- Holds a bought M8 × 1.25 spring plunger, 22 mm long, level above a steel deck, so that its tip clicks into a lever's hub.
- Deck: 1.5 mm sheet with a 4.1 mm hole, open underneath for a nut. The hole's centre is 9 mm from the deck's rear edge and 27 mm from the lever's pivot.
- Plunger axis: 5.2 mm above the deck, pointing at the pivot. Its body runs from 12.2 to 34.2 mm from the pivot and must be adjustable along its axis.
- The plunger pushes back with up to 70 N along its axis. As the lever turns, the 45° sides of the notch in its hub push the tip sideways about as hard, 15 mm from the post's axis.
- 3,000 a year; indoors, now and then wiped with ethanol.

The post has to stand firm on thin sheet and give the plunger a long thread. I turn it from stainless 303 bar, which cuts well and needs no coating, then drill and tap it across.

The body is 13 mm in diameter and 11.5 mm high. The M8 hole runs right through, so the plunger has up to 13 mm of thread and can be screwed in or out to set the click. There are 2.5 mm of metal at each side of the hole and 1.2 mm below it. The 13 mm foot stays 2.5 mm inside the deck's edge.

An M4 stub, 7 mm long, passes through the sheet and takes a nut below. The plunger's 70 N acts 5.2 mm above the deck, a moment of 364 N·mm, and the notch's sideways push adds as much at right angles: 515 N·mm together. Even if the stub's core carried it alone, without help from the clamped foot, that is about 170 MPa, and the pull of the tightened nut adds about 160 MPa: 330 MPa together. Soft 303 may yield at 190 MPa, so the bar must be cold-drawn, as bar this thin usually is; it then yields at about 400 MPa. The sideways push also twists the post, by 70 N × 15 mm = 1.05 N·m. With the nut at 1 N·m the stub clamps with about 1,250 N, and friction under the foot holds only about 0.9 N·m, so the foot and the nut must be set with thread locker. Over the foot's 120 mm² the twist is then under 2 MPa. The top edge has a 0.5 mm chamfer.

The part in CadQuery (millimetres):

```python
"""Detent post, drawn upside down: the deck's top face is z = 0, the M4 stub points up and the body hangs below.

The plunger's axis lies along X. DECK and DETENT_Z are heights in the whole machine; only their difference, 5.2, counts here.
"""

import cadquery as cq

DECK = 194.5
DETENT_Z = 199.7
PLUNGER = (8, 22)


def turned(*profile):
    """A round piece from its outline, as (radius, z)."""
    return cq.Workplane("XZ").polyline(profile).close().revolve(360, (0, 0), (0, 1))


M4_STUB = [(2, 0), (2, 6.5), (1.5, 7), (0, 7)]
DETENT_POST = [(6.5, 0), (6.5, -11.5)]


def stubbed(outline):
    r, end = outline[-1]
    return turned((0, end), (r - 0.5, end), (r, end + 0.5), *outline[-2::-1], *M4_STUB)


r = DETENT_POST[0][0]
plunger_bore = (
    cq.Workplane("YZ", origin=(0, 0, DECK - DETENT_Z))
    .circle(PLUNGER[0] / 2)
    .extrude(2 * r, both=True)
)

result = stubbed(DETENT_POST).cut(plunger_bore)
```
